An emergency stop button on the front of a mobile robot's tower gets knocked by passing trolleys. I want it sunk into the tower's face in a cup that the button mounts in.

The face is 1.5 mm steel sheet, painted, with an opening of 108.4 × 70.4, corners 5 radius. The button needs a 22 mm hole. Its head is 40 across and stands 39 above its seat; behind the seat it has 14 mm of thread and a nut 26 across flats. The head's top may stand at most 25 mm out of the sheet's face, and a hand must get round it to pull it out again.

Assume a blow of 300 N on the head. The cup goes in from the front, and nobody should need tools for it. 200 robots a year, one cup each, indoors.

At 200 a year a mould would not pay, and the cup has thin walls, a flange and catches in one piece. So it is printed from white PA12 powder and dyed yellow, the colour that ISO 13850 asks for behind an emergency stop's red head; grey powder would take only dark dyes.

The tub is 108 × 70 and 24.5 deep, with walls of 2.5 and a floor of 5. The button's seat lies 19.5 behind the sheet's face, so the head stands 19.5 out instead of 39. Inside, 31 mm are free on each side of the head and 12 above and below, so fingers grip it from the sides.

A flange of 118 × 80 overlaps the sheet by about 5 all round and passes a blow to the steel. The weak place is the floor: as a plate held at its edges, and as thin as the walls, it would see about 0.99 × 300 N / 2.5² = 48 MPa. Printed PA12 breaks at about 48, so the floor is 5 thick and sees 0.99 × 300 N / 5² = 12 MPa. The extra 2.5 lies at the back, so the head stands no further out, and 9 mm of the button's thread are left for the nut. The thinner walls hold the floor's edges less firmly than this sum assumes: to hold them fully, the walls would themselves see 48 MPa where they meet the floor. They give way and see less, but that place may now be weaker than the floor. A blow on the head's rim or side bends both further, so the blow still has to be tested. Two catches on the long walls, 16 long and 0.8 proud, close 2 behind the flange. Paint brings the 1.5 sheet to about 1.65, and a powder print strays by about 0.3, which makes 1.95; catches at 1.6 might not close. The button's hole is 22.3.

CAD program (FreeCAD, mm):

```python
"""Stop cup, printed from white PA12 powder and dyed yellow."""

import FreeCAD as App
import Part
from FreeCAD import Vector

SKIN = 1.5
PANEL_HOLE = 22.3
CUP = (118, 80)
CUP_TUB = (108, 70, 24.5)
CUP_WALL = 2.5
CUP_FLOOR = 5  # takes a blow on the button's head
HALF_TURNS = (0, 180)


def rounded_box(length, width, height, radius, z):
    """A box centred on the Z axis, standing on z, with its upright edges rounded."""
    box = Part.makeBox(length, width, height, Vector(-length / 2, -width / 2, z))
    upright = [e for e in box.Edges if e.BoundBox.ZLength > height / 2]
    return box.makeFillet(radius, upright)


def barbs(half, length, z):
    """Two catches on the long walls of a snap-in piece, which close behind the sheet."""
    x = -length / 2
    profile = Part.makePolygon([
        Vector(x, half - 0.5, z),
        Vector(x, half + 0.8, z),
        Vector(x, half, z - 5),
        Vector(x, half - 0.5, z - 5),
        Vector(x, half - 0.5, z),
    ])
    barb = Part.Face(profile).extrude(Vector(length, 0, 0))
    return [barb.rotated(Vector(0, 0, 0), Vector(0, 0, 1), turn) for turn in HALF_TURNS]


width, height, depth = CUP_TUB
cup = rounded_box(*CUP, CUP_WALL, 9, 0)
tub = rounded_box(width, height, depth, 5, -depth)
catches = barbs(height / 2, 16, -SKIN - 0.5)  # room for the sheet's paint and the print's error
cup = cup.multiFuse([tub] + catches).removeSplitter()

cavity = rounded_box(
    width - 2 * CUP_WALL,
    height - 2 * CUP_WALL,
    depth + CUP_WALL - CUP_FLOOR,
    4,
    CUP_FLOOR - depth,
)
cup = cup.cut(cavity)
cup = cup.cut(Part.makeCylinder(PANEL_HOLE / 2, depth + CUP_WALL + 2, Vector(0, 0, -depth - 1)))

result = cup
Part.show(result)
```
